- Turntable of a robot vacuum's laser scanner: 330 rpm, counter-clockwise seen from above, driven by a belt, one per robot, 100,000 a year.
- Datum: turning axis, lower face of the main bearing (z 0, mm).
- Bearing 25 x 37 x 7: the inner ring is fixed, the outer one turns with this part.
- Round belt, 1.5 thick, at z 3, on a pitch diameter of 45.
- Fixed light barrier: top at z −0.8, with a 2.8 slot at radius 21.8 that goes down to z −4.4. It must read the angle in 24° steps and a zero mark.
- Fixed power coil: 16 across, top at z 6.5. The matching coil, 14 across, sits in this part with its face at z 7 and its flange at z 9.
- Range module on z 9, screws at (±14.8, 14.8). Hood, 58 across, on z 9, screws at (±26, 0).
- A fixed deck lies above, underside at z 10.5, with a 62 opening for the hood.

Everything that turns hangs on this part, so bearing seat, belt groove and angle marks belong in one piece that stays round. I mould it in glass-filled nylon.

- The bearing's outer ring presses in from below, with 0.09 mm of interference, up to a shoulder at z 7. Inside the shoulder the underside steps up 0.5 mm, clear of the fixed inner ring.
- The belt runs in a 60° vee in the rim round the bearing. Its pull therefore acts within the bearing's width and barely tilts the table. Two split slides form the groove.
- Fifteen teeth, 3.5 mm long, reach 2.7 mm into the light barrier, 1.4 mm thick in its 2.8 mm slot. Their leading edges are 24° apart. One tooth is 2 mm wide, the others 4.4 mm, and marks zero.
- A 2 mm plate, 58 mm across, carries module and hood, and turns 1.5 mm below the deck. The module's screws reach into the thick rim. Flat-ended holes would leave only 0.3 mm to the belt groove. The last 0.8 mm of each hole is therefore a 45° cone, which leaves nearly 0.8 mm and still takes the pointed screws.

The model, in FreeCAD:

```python
"""Lidar rotor, at its height in the robot: the brief's z 0 is z 61 here."""

import FreeCAD as App
import Part
from FreeCAD import Vector
from math import pi, tan

SIDES = {"left": 1, "right": -1}


def both(*points):
    return [(side * x, y) for x, y in points for side in SIDES.values()]


WALL = 2
DRAFT = 1
DEEP_DRAFT = 0.6
SEAT = 0.09  # interference of a bearing or bush; shoulders keep each one in
GLUE = 0.06  # room for glue on a diameter
SMALL = {"pilot": 1.75, "clear": 2.5}  # ISO 7049 ST2.2
BEARING_6805 = {"outer": 37}
RACE_Z = 61
BELT_Z = 64
PLATTER_Z = 68
HOOD_R = 29
BELT_D = 1.5
ROTOR_PITCH_D = 45
TICKS = 15
TICK_R = 21.8
TICK_W = 4.4
INDEX_W = 2
LINK_D = 14
HOOD_SCREWS, RANGE_SCREWS = [(26, 0), (-26, 0)], both((14.8, 14.8))


def turned(profile, centre=(0, 0)):
    """A profile of radii and heights, revolved."""
    points = [Vector(r, 0, z) for r, z in profile]
    face = Part.Face(Part.makePolygon(points + points[:1]))
    solid = face.revolve(Vector(0, 0, 0), Vector(0, 0, 1), 360)
    return solid.translated(Vector(*centre, 0))


def holes(points, d, z0, z1):
    return [Part.makeCylinder(d / 2, z1 - z0, Vector(x, y, z0)) for x, y in points]


def pilots(points, mouth, bottom, size):
    """Screw holes from above; each ends in a 45 degree cone, to stay clear of the belt's groove."""
    end = size["pilot"] / 2 - (mouth - bottom) * tan(DEEP_DRAFT * pi / 180)
    profile = [(0, mouth), (size["pilot"] / 2, mouth), (end, bottom + end), (0, bottom)]
    return [turned(profile, point) for point in points]


def belt_groove(pitch_d, rim_r):
    """A vee of 60 degrees in which the belt lies at pitch_d."""
    floor = pitch_d / 2 - BELT_D * 0.6
    half = BELT_D * 0.4 * tan(pi / 6)
    lip = half + (rim_r - floor) * tan(pi / 6)
    return [(rim_r, BELT_Z - lip), (floor, BELT_Z - half), (floor, BELT_Z + half), (rim_r, BELT_Z + lip)]


def tooth(x0, x1, y0, y1, height):
    """A drafted tooth that hangs from RACE_Z."""
    inset = height * tan(DRAFT * pi / 180)
    # A wedge tapers along y; turned about x, it tapers downwards
    wedge = Part.makeWedge(x0, 0, y0, y0 + inset, x0 + inset,
                           x1, height, y1, y1 - inset, x1 - inset)
    wedge.rotate(Vector(0, 0, 0), Vector(1, 0, 0), -90)
    wedge.translate(Vector(0, 0, RACE_Z))
    return wedge


race, rim = BEARING_6805, ROTOR_PITCH_D / 2 + 0.8
bore, top = (race["outer"] - SEAT) / 2, PLATTER_Z + WALL
rotor = turned([
    (bore + 0.4, RACE_Z), (rim, RACE_Z), *belt_groove(ROTOR_PITCH_D, rim),
    (rim, PLATTER_Z), (HOOD_R, PLATTER_Z), (HOOD_R, top),
    ((LINK_D + GLUE) / 2, top), ((LINK_D + GLUE) / 2, PLATTER_Z + 0.5),
    (bore - 1.6, PLATTER_Z + 0.5), (bore - 1.6, PLATTER_Z),
    (bore, PLATTER_Z), (bore, RACE_Z + 0.4),
])

# The teeth's leading edges count the angle; the one narrow tooth marks zero
widths = [INDEX_W, *[TICK_W] * (TICKS - 1)]
teeth = []
for k, w in enumerate(widths):
    tick = tooth(TICK_R - 0.7, TICK_R + 0.7, TICK_W / 2 - w, TICK_W / 2, 3.5)
    tick.rotate(Vector(0, 0, 0), Vector(0, 0, 1), k * 360 / TICKS)
    teeth.append(tick)
rotor = rotor.fuse(teeth).removeSplitter()

rotor = rotor.cut(holes(HOOD_SCREWS, SMALL["clear"], PLATTER_Z, top)
                  + pilots(RANGE_SCREWS, top, top - 5.2, SMALL))

result = rotor
Part.show(result)
```
